This is the left wall of an outdoor robot's body. It closes the side against rain, holds a wheel's axle block and cools electronics. 60 a year.

Datum: the ground under the axle's middle; y runs aft, z up. Left and right are as seen from the front, so this wall lies at x -250.
- Outer face 250 left of the centreline, from the front wall at y -238 to y 192. From there it turns 18° inward, to the tail wall at y 471.
- Floor at z 120 as far as y 186, then stepped up to z 155; the tail wall still reaches down to z 120. Deck seal seat at z 395, covering 228 to 248 from the centreline; deck screws at 237, y -225 to 175 in steps of 100.
- The tail's roof falls from z 395 at y 192 to z 282 at y 473.
- Axle block inside at y 0, z 255: M6 threads at ±26, ±26. A turning boss of 52 diameter passes through; an O-ring of 60 bore seals round it.
- M5 units inside: y -151 and -71 at z 165; y -184 and -110 at z 287.
- Computer, 25 W, on the slanted part: M5 at 85 and 185 from the bend, z 188 and 268.
- Wheel load 157 N, 52 outboard; axle torque 30 N m.

The wall has to seal, carry a wheel and spread heat, so it is one sheet of 2 mm 5052 aluminium, laser-cut, bent, welded to its neighbours and powder-coated. One 18° bend makes the side and the slanted tail wall without a seam.

The top edge folds inward by 22 mm. That gives the deck seal its flat seat and stiffens the long edge. Its five 7.1 mm holes take threaded standoffs and are drilled after welding, because weld shrinkage would move them.

The axle opening is 56 mm: 2 mm clear round the turning boss, yet small enough to leave flat sheet under the O-ring. The wheel's 157 N × 52 mm = 8.2 N m puts about 80 N on each M6 screw, and the axle's torque about 204 N across it.

The aft top edge is cut to the slope and ends under the tail's sheet. The computer bolts straight to the wall, so its heat goes into the outside air.

CAD program (build123d, mm):

```python
"""Left panel."""

from math import atan, cos, degrees, radians, sin, tan
from build123d import *

WHEEL_R = 255
HALF_W, FRONT_Y, REAR_Y = 250, -240, 192
FLOOR_Z = 120
DECK_Z = 400
TAIL_Y, TAIL_Z, WING_ANGLE = 473, 282, 18
SKIN, PLATE = 2, 3  # sheet thicknesses
BEND_R = {SKIN: 2, PLATE: 4}
GASKET_GAP = 2
DECK_UNDER = DECK_Z - PLATE
WALL_TOP = DECK_UNDER - GASKET_GAP
FLANGE = 22
RELIEF_Z = WALL_TOP - 6
TAIL_SLOPE = degrees(atan((WALL_TOP - TAIL_Z) / (TAIL_Y - REAR_Y)))
DECK_SCREW_X, DECK_SCREW_YS = 237, range(-225, 176, 100)
RAIL_SCREW_YS, RAIL_SCREW_Z = (-184, -110), 287
DRIVER_SCREW_YS, DRIVER_Z = (-151, -71), 165
CLEAR = {3: 3.4, 4: 4.5, 5: 5.5, 6: 6.6, 8: 9, 12: 12.2}  # clearance holes
STOP_HOLE = 7.1
BLOCK_RECESS_D = 56
BLOCK_SCREWS = [(sx * 26, sy * 26) for sx in (1, -1) for sy in (1, -1)]
COMPUTER_AT = (135, 228)
COMPUTER_HOLES = [(sx * 50, sy * 40) for sx in (1, -1) for sy in (1, -1)]


def polar(r, angle):
    return r * cos(radians(angle)), r * sin(radians(angle))


def shifted(points, by):
    return [(x + by[0], y + by[1]) for x, y in points]


def folded(plane, path, t):
    """The section of a sheet that lies left of the path and is bent at each corner."""
    points = [Vector(p) for p in path]
    ways = [(b - a).normalized() for a, b in zip(points, points[1:])]
    normals = [Vector(-w.Y, w.X) for w in ways]
    others = [p + (m + n) * (t / (1 + m.dot(n))) for p, m, n in zip(points, normals[:1] + normals, normals + normals[-1:])]
    with BuildSketch(plane) as section:
        Polygon(*others[::-1], *points, align=None)
        for k in range(1, len(points) - 1):
            outside, inside = (points[k], others[k]) if ways[k - 1].cross(ways[k]).Z > 0 else (others[k], points[k])
            fillet(section.vertices().sort_by_distance(inside)[0], BEND_R[t])
            fillet(section.vertices().sort_by_distance(outside)[0], BEND_R[t] + t)
    return section.sketch


def circles(plane, places, d):
    with BuildSketch(plane) as sketch:
        with Locations(*places):
            Circle(d / 2)
    return sketch.sketch


def level(z):
    return Plane.XY.offset(z)


def across(y):
    """A plane that faces the front; its axes are x and z."""
    return Plane.XZ.offset(-y)


def beside(x):
    """A plane that faces right; its axes are y and z."""
    return Plane.YZ.offset(x)


def wing_x(y):
    return HALF_W - (y - REAR_Y) * tan(radians(WING_ANGLE))


def wing_plane(side):
    """The outer face of the tail's right (1) or left (-1) wing; its x runs aft from the bend."""
    along, out = polar(1, 90 + side * WING_ANGLE), polar(side, side * WING_ANGLE)
    return Plane((side * HALF_W, REAR_Y, 0), x_dir=(*along, 0), z_dir=(*out, 0))


def side_panel(wing_screws):
    start, end, lip_end = FRONT_Y + SKIN, TAIL_Y - SKIN, REAR_Y - 1
    lip_z = WALL_TOP - SKIN - BEND_R[SKIN]
    under_tail = lambda y: WALL_TOP - SKIN / cos(radians(TAIL_SLOPE)) - (y - REAR_Y) * tan(radians(TAIL_SLOPE))
    along = lambda y: (y - REAR_Y) / cos(radians(WING_ANGLE))
    with BuildPart() as panel:
        extrude(folded(level(FLOOR_Z), [(HALF_W, start), (HALF_W, REAR_Y), (wing_x(end), end)], SKIN), lip_z - FLOOR_Z, dir=(0, 0, 1))
        with BuildSketch(wing_plane(1)):
            Polygon((along(REAR_Y), under_tail(REAR_Y)), (along(end - 2), under_tail(end - 2)), (along(end), under_tail(end) - 2), (along(end) + 5, under_tail(end) - 2), (along(end) + 5, WALL_TOP), align=None)
        extrude(amount=2 * SKIN, both=True, mode=Mode.SUBTRACT)
        extrude(folded(across(start), [(HALF_W, RELIEF_Z), (HALF_W, WALL_TOP), (HALF_W - FLANGE, WALL_TOP)], SKIN), lip_end - start, dir=(0, 1, 0))
        extrude(circles(level(WALL_TOP), [(DECK_SCREW_X, y) for y in DECK_SCREW_YS], STOP_HOLE), -SKIN, mode=Mode.SUBTRACT)
        with BuildSketch(beside(HALF_W)):
            with Locations((0, WHEEL_R)):
                Circle(BLOCK_RECESS_D / 2)
                with Locations(*BLOCK_SCREWS):
                    Circle(CLEAR[6] / 2)
            with Locations(*[(y, RAIL_SCREW_Z) for y in RAIL_SCREW_YS], *[(y, DRIVER_Z) for y in DRIVER_SCREW_YS]):
                Circle(CLEAR[5] / 2)
        extrude(amount=-SKIN, mode=Mode.SUBTRACT)
        extrude(circles(wing_plane(1), wing_screws, CLEAR[5]), -SKIN, mode=Mode.SUBTRACT)
    return panel.part


with BuildPart() as panel:
    add(side_panel(shifted(COMPUTER_HOLES, COMPUTER_AT)))
    mirror(about=Plane.YZ, mode=Mode.REPLACE)

result = panel.part
```
